On a prosthetic forearm a servo winds five 0.8 mm cords. Sleeves and fingers must be kept off pulley and cords, and slack cords must stay in their grooves. Datum: shaft axis at the underside of the servo's tabs, y to the wrist, z up.
- Pulley: 18.8 mm diameter, z = 12.8 to 25; screw heads on it reach 27.7.
- Cords leave it on the +x side at z = 14.5 to 22.9, pass a plate 22 mm wide at y = 38 to 43, and reach the wrist wall, near y = 75, within x = ±12 and z = 5 to 12.
- The plate's top, z = 26.5, takes a 2.2 mm self-tapping screw at x = -5, y = 40.5.
- Servo: 20 mm wide, top at z = 10, rear end at y = -10.25. Rear tab 2.5 mm thick with a rib 1.5 wide and 2 high; screws of 2.9 mm at x = ±5, y = -14.25.
- A battery stands beside it from x = 14. Its holder's clips reach in to x = 12.1 and up to z = 4.2, from y = -2 on.
- It goes on after the cords are set, and comes off to adjust them.

Guarding and keeping the cords in place can be one part. Round the pulley I put a closed ring with 0.45 mm of clearance, less than a cord's thickness, so a slack cord cannot jump its groove. A roof closes it, 0.8 mm above the screw heads.

The cords are already tight when this part goes on. Their window in the ring is therefore open below, and the whole part drops over them from above.

From the ring a hood with 1.5 mm walls, 1.3 in the sloping part of its roof, runs to y = 74, just short of the wrist wall, and slopes down with the cords. A boss under its roof rests on the plate and takes the small screw.

At the rear a 4 mm foot shares the servo's two screws, with a driver's way left open above each. Two cheeks straddle the servo's case, so that a knock from the side does not hang on the screws, and a buttress stiffens the foot between them.

It stays within 13.5 mm of the centre, clear of the battery. The cheeks end at y = -3.25, 1.25 mm short of the nearest clip. PA12 powder printing, upright, keeps the ring round and needs no supports under the hood.

The part in OpenSCAD (millimetres):

```openscad
// Cord guide. A closed guard round the pulley, which keeps slack cords in their grooves, and a hood over the cords as far as the wrist wall.
// The servo's rear screws hold its foot, and the fairlead bears the hood.

$fn = 96;
eps = 0.01;

M3_CLEAR = 3.4;
SMALL_CLEAR = 2.4;
PUSH_FIT = 0.2;
CASE_L = 40.5;
CASE_W = 20;
CASE_ABOVE = 10;
CASE_TABS = 54;
CASE_TAB_T = 2.5;
SERVO_HOLES = [10, 48.5];
SHAFT_OFFSET = 10;
SERVO_SCREWS = [for (y = [1, -1], x = [-1, 1]) [x * SERVO_HOLES[0] / 2, SHAFT_OFFSET + y * SERVO_HOLES[1] / 2]];
CASE_RIB_W = 1.5;  // on top of each tab
CASE_RIB_H = 2;
CORD_RADIUS = 8.5;  // 170 degrees draw 25 mm
GROOVE_RIM = 0.9;
FAIRLEAD_Y = 40.5;
FAIRLEAD_TOP = 26.5;
GUIDE_GAP = 0.45;
GUIDE_R = 13.5;
GUIDE_LOW = 12.4;
GUIDE_TOP = 30;
GUIDE_FOOT = 4;
GUIDE_RIB = 3.6;
GUIDE_WINDOW_X = 2.5;
GUIDE_WINDOW_TOP = 24.5;
GUIDE_CHEEK = 11;
GUIDE_CHEEK_TOP = 20;
DRIVER_D = 6;
HOOD_T = 1.5;
HOOD_ROUND = 3;
HOOD_BEND = 10;
HOOD_KNEE = 47;
HOOD_NOSE = [74, 3, 16.5];  // at the wrist wall: y, lower edge, top
HOOD_SCREW = [-5, FAIRLEAD_Y];
HOOD_BOSS = 8;
HOLDER_HEAD = 4.8;
FAR = 150;  // reach of the hood's outlines, which trim each other

ROUND_STEPS = 24;
BEND_STEPS = 12;

room = CORD_RADIUS + GROOVE_RIM + GUIDE_GAP;
foot = CASE_TAB_T + GUIDE_FOOT;
toe = SHAFT_OFFSET - CASE_L / 2 - PUSH_FIT;
heel = SHAFT_OFFSET - CASE_TABS / 2 - 1;
screws = [for (s = SERVO_SCREWS) if (s[1] < 0) s];

// Extrudes a [y, z] outline to both sides of the middle plane.
module across(width) {
    rotate([90, 0, 90])
        linear_extrude(width, center = true)
            children();
}

// The hood's top line, lowered squarely by depth, and all below it.
module under_top(depth) {
    fall = (GUIDE_TOP - HOOD_NOSE[2]) / (HOOD_NOSE[0] - HOOD_KNEE);
    slope = atan(fall);
    bend_y = HOOD_KNEE - HOOD_BEND * tan(slope / 2);
    end = HOOD_NOSE[0] + 2 * HOOD_T;
    polygon(concat(
        [[0, 0], [0, GUIDE_TOP - depth]],
        [for (i = [0:BEND_STEPS])
            let (a = slope * i / BEND_STEPS)
            [bend_y + (HOOD_BEND - depth) * sin(a), GUIDE_TOP - HOOD_BEND + (HOOD_BEND - depth) * cos(a)]],
        [[end, HOOD_NOSE[2] - fall * (end - HOOD_NOSE[0]) - depth / cos(slope)], [end, 0]]
    ));
}

// The guide's body, round behind the pulley and sloping down to the wrist wall; less inset at its sides and top, and then open below and in front.
module hood(inset) {
    y = HOOD_NOSE[0] + inset;
    r = HOOD_ROUND - inset;
    translate([0, 0, -inset])
        intersection() {
            hull()
                for (i = [0:ROUND_STEPS]) {
                    a = 90 * i / ROUND_STEPS;
                    half = GUIDE_R - inset - r + r * cos(a);
                    depth = r - r * sin(a);
                    cylinder(r = half, h = GUIDE_TOP - depth);
                    across(2 * half) under_top(depth);
                }
            across(4 * GUIDE_R)
                polygon([
                    [-FAR, GUIDE_LOW], [HOOD_KNEE, GUIDE_LOW], [y, HOOD_NOSE[1] - inset],
                    [y, GUIDE_TOP + 1], [-FAR, GUIDE_TOP + 1]
                ]);
        }
}

module channel() {
    difference() {
        hood(HOOD_T);
        translate([0, 0, -eps]) cylinder(r = GUIDE_R, h = GUIDE_TOP + 2 * eps);
    }
}

module guard() {
    difference() {
        union() {
            difference() {
                hood(0);
                channel();
            }
            translate([-GUIDE_R, heel, CASE_TAB_T])
                cube([2 * GUIDE_R, toe - heel, GUIDE_FOOT]);
            // two cheeks straddle the servo's case, and take a knock from the side
            translate([-GUIDE_R, screws[0][1], CASE_TAB_T])
                cube([2 * GUIDE_R, GUIDE_CHEEK, GUIDE_CHEEK_TOP - CASE_TAB_T]);
        }
        cylinder(r = room, h = GUIDE_TOP - HOOD_T);
        translate([-CASE_W / 2 - PUSH_FIT, toe, 0])
            cube([CASE_W + 2 * PUSH_FIT, CASE_L, CASE_ABOVE + 2 * PUSH_FIT]);
        // the cords' window, open below, so that it goes on over them
        translate([GUIDE_WINDOW_X, 0, 0])
            cube([GUIDE_R - HOOD_T - GUIDE_WINDOW_X, GUIDE_R, GUIDE_WINDOW_TOP]);
        // room for the tab's rib
        translate([-(CASE_RIB_W + 1) / 2, -CASE_TABS / 2, CASE_TAB_T - eps])
            cube([CASE_RIB_W + 1, CASE_TABS, CASE_RIB_H + PUSH_FIT + eps]);
    }
}

difference() {
    union() {
        guard();
        // buttress between the screws' heads
        across(GUIDE_RIB)
            polygon([[heel, foot], [1 - GUIDE_R, foot], [1 - GUIDE_R, GUIDE_WINDOW_TOP], [heel, GUIDE_LOW]]);
        translate([HOOD_SCREW[0], HOOD_SCREW[1], FAIRLEAD_TOP])
            cylinder(d = HOOD_BOSS, h = GUIDE_TOP - FAIRLEAD_TOP - HOOD_T / 2);
    }
    for (s = screws)
        translate([s[0], s[1], foot]) {
            translate([0, 0, -GUIDE_FOOT - eps]) cylinder(d = M3_CLEAR, h = GUIDE_FOOT + 2 * eps);
            cylinder(d = DRIVER_D, h = GUIDE_TOP);
        }
    translate([HOOD_SCREW[0], HOOD_SCREW[1], FAIRLEAD_TOP]) {
        translate([0, 0, -eps]) cylinder(d = SMALL_CLEAR, h = HOOD_T + 2 * eps);
        translate([0, 0, HOOD_T]) cylinder(d = HOLDER_HEAD, h = GUIDE_TOP);
    }
}
```
